A strut's neck holds the bush that guides its rod, and carries the parts round it. Heights are from the lower hinge.

- Below, at 61.5: a flange with a 26.9 mm pilot, 1.5 high. Four M2.5 screws at radius 18.75, at 30°, 150°, 210° and 330°. Leads come up at −y, about 17 mm out.
- Bush: acetal, 21.09 mm, from 80 to 96.5, then a 19 mm nose up to 98.5. It is pressed in from below. At the upper stop the rod pushes it up with 450 N.
- Below the bush a 20 mm flange on the rod slides freely. It has notches of 1.5 mm radius, and must be lockable from outside while the rod's top is screwed on.
- A cable bracket, 19 mm wide, stands against y = 12.5 with its foot at 66. A circuit board's spacers stand against y = −12.5. Both use M2 screws at x ±6.5, height 72.8. The cable may be tugged with 50 N.
- A cover rests on the top at 97.5, with an M2 screw at x = 13.2.

Pilot and bush seat must be in line, so both are cut in one chucking, from 6061-T6. The pilot recess is 27 mm, so the neck can settle on the rod before its screws are tightened.

The bush seat is 21 mm, which grips the bush by 0.09 mm. A lip 1 mm thick, with a 19.1 mm mouth, stops it: beside the bush's chamfered edge about 50 mm² bear, so 450 N gives 9 MPa. Below the seat the bore is 21.5 mm and passes the rod's flange.

The tube is 31 mm across, with flats at y ±12.5 for bracket and board. They leave 1.75 mm of wall at the thinnest, but about 4 mm at the M2 threads, which lie off-centre. The flange's top at 66 supports the bracket's foot against a tug. A 3.1 mm side hole takes a pin that locks the rod by a notch, and a notch in the flange passes the leads.

CAD program (CadQuery, mm):

```python
"""Neck."""

import math
import cadquery as cq

STROKE, OVERTRAVEL = 10, 0.5  # each way: what the controller uses, and from there to the rubber stops
TRAVEL = STROKE + OVERTRAVEL
LEAD_IN = 0.3  # also on edges that a hand meets
PITCH = {2: 0.4, 2.5: 0.45, 3: 0.5, 4: 0.7, 6: 1}
CLEAR = {2: 2.4, 2.5: 2.9, 3: 3.4, 4: 4.5}
POINT = 140
DECK_R = 22
SHIELD_FLOOR = 55.5
NECK_Z = 61.5
PILOT_D = 27
PILOT_H = 1.5
NOTCH_R = 17.5
NOTCH_W = 6
NECK_D, NECK_TOP, NECK_FLANGE_Z, NECK_BORE, NECK_LIP, NECK_FLAT = 31, 97.5, 66, 21.5, 1, 12.5
NECK_SCREW_R = 18.75
NECK_SCREWS = (30, 150, 210, 330)
HOLD_HOLE_D, HOLD_HOLE_Z = 3.1, 72  # a pin through it holds the rod by a notch while the head fork is screwed on
BUFFER_T = 1
ROD_Z = SHIELD_FLOOR + BUFFER_T + TRAVEL
ROD_FLANGE = (20, 1.5)
BUSH_Z = ROD_Z + ROD_FLANGE[1] + TRAVEL + BUFFER_T
BUSH_D = 21
BUSH_NOSE_D = 19
FLAT_HOLES = ((-6.5, 72.8), (6.5, 72.8))  # in both flats of the neck, for board and bracket
SMALL_TAP = (4, 4.7)  # M2, thread and drill depth
TOP_SCREW_X = 13.2


def circle_of(radius, angles):
    return [(radius * math.cos(math.radians(a)), radius * math.sin(math.radians(a))) for a in angles]


def round_piece(points, origin=(0, 0, 0)):
    """A round piece from its half section (radius, height)."""
    return cq.Workplane("XZ", origin=origin).polyline(points).close().revolve(360, (0, 0, 0), (0, 1, 0))


def point_of(d, angle=POINT):
    return d / 2 / math.tan(math.radians(angle / 2))


def blind(d, depth, thread, origin):
    """A blind hole from the origin down, tapped to d as deep as thread."""
    core = d - PITCH[d]
    return round_piece(
        [(0, 1), (d / 2, 1), (d / 2, -thread), (core / 2, -thread), (core / 2, -depth), (0, -depth - point_of(core))],
        origin,
    )


NECK_HOLES = circle_of(NECK_SCREW_R, NECK_SCREWS)
PILOT_TOP = NECK_Z + PILOT_H
FLANGE_T = NECK_FLANGE_Z - NECK_Z

BUSH_SHOULDER, NECK_MOUTH = NECK_TOP - NECK_LIP, BUSH_NOSE_D + 0.1
NECK_OUTSIDE = [
    (DECK_R, NECK_Z),
    (DECK_R, NECK_FLANGE_Z),
    (NECK_D / 2, NECK_FLANGE_Z),
    (NECK_D / 2, NECK_TOP - 0.6),
    (NECK_D / 2 - 0.6, NECK_TOP),
]
NECK_INSIDE = [
    (PILOT_D / 2 + LEAD_IN, NECK_Z),
    (PILOT_D / 2, NECK_Z + LEAD_IN),
    (PILOT_D / 2, PILOT_TOP + 0.5),
    (NECK_BORE / 2 + LEAD_IN, PILOT_TOP + 0.5),
    (NECK_BORE / 2, PILOT_TOP + 0.5 + LEAD_IN),
    (NECK_BORE / 2, BUSH_Z),
    (BUSH_D / 2, BUSH_Z + 1),
    (BUSH_D / 2, BUSH_SHOULDER),
    (NECK_MOUTH / 2, BUSH_SHOULDER),
    (NECK_MOUTH / 2, NECK_TOP),
]

neck = round_piece(NECK_OUTSIDE + NECK_INSIDE[::-1])

# for board and bracket
flats = (
    cq.Workplane("XY", origin=(0, 0, NECK_FLANGE_Z))
    .pushPoints([(0, side * (NECK_FLAT + 5)) for side in (-1, 1)])
    .rect(NECK_D, 10)
    .extrude(NECK_TOP)
)
neck = neck.cut(flats)

# The leads are laid in from the side.
lead_notch = (
    cq.Workplane("XY", origin=(0, -DECK_R, NECK_Z))
    .slot2D(2 * (DECK_R - NOTCH_R) + NOTCH_W, NOTCH_W, 90)
    .extrude(FLANGE_T)
)
neck = neck.cut(lead_notch)

screw_holes = (
    cq.Workplane("XY", origin=(0, 0, NECK_Z))
    .pushPoints(NECK_HOLES)
    .circle(CLEAR[2.5] / 2)
    .extrude(FLANGE_T)
)
neck = neck.cut(screw_holes)

neck = neck.cut(blind(2, SMALL_TAP[1], SMALL_TAP[0], (TOP_SCREW_X, 0, NECK_TOP)))

# straight through both flats
flat_taps = (
    cq.Workplane("XZ", origin=(0, NECK_FLAT, 0))
    .pushPoints(FLAT_HOLES)
    .circle(2 / 2)
    .extrude(2 * NECK_FLAT)
)
neck = neck.cut(flat_taps)

hold_hole = cq.Workplane("YZ", origin=(0, 0, HOLD_HOLE_Z)).circle(HOLD_HOLE_D / 2).extrude(NECK_D / 2)
neck = neck.cut(hold_hole)

result = neck
```
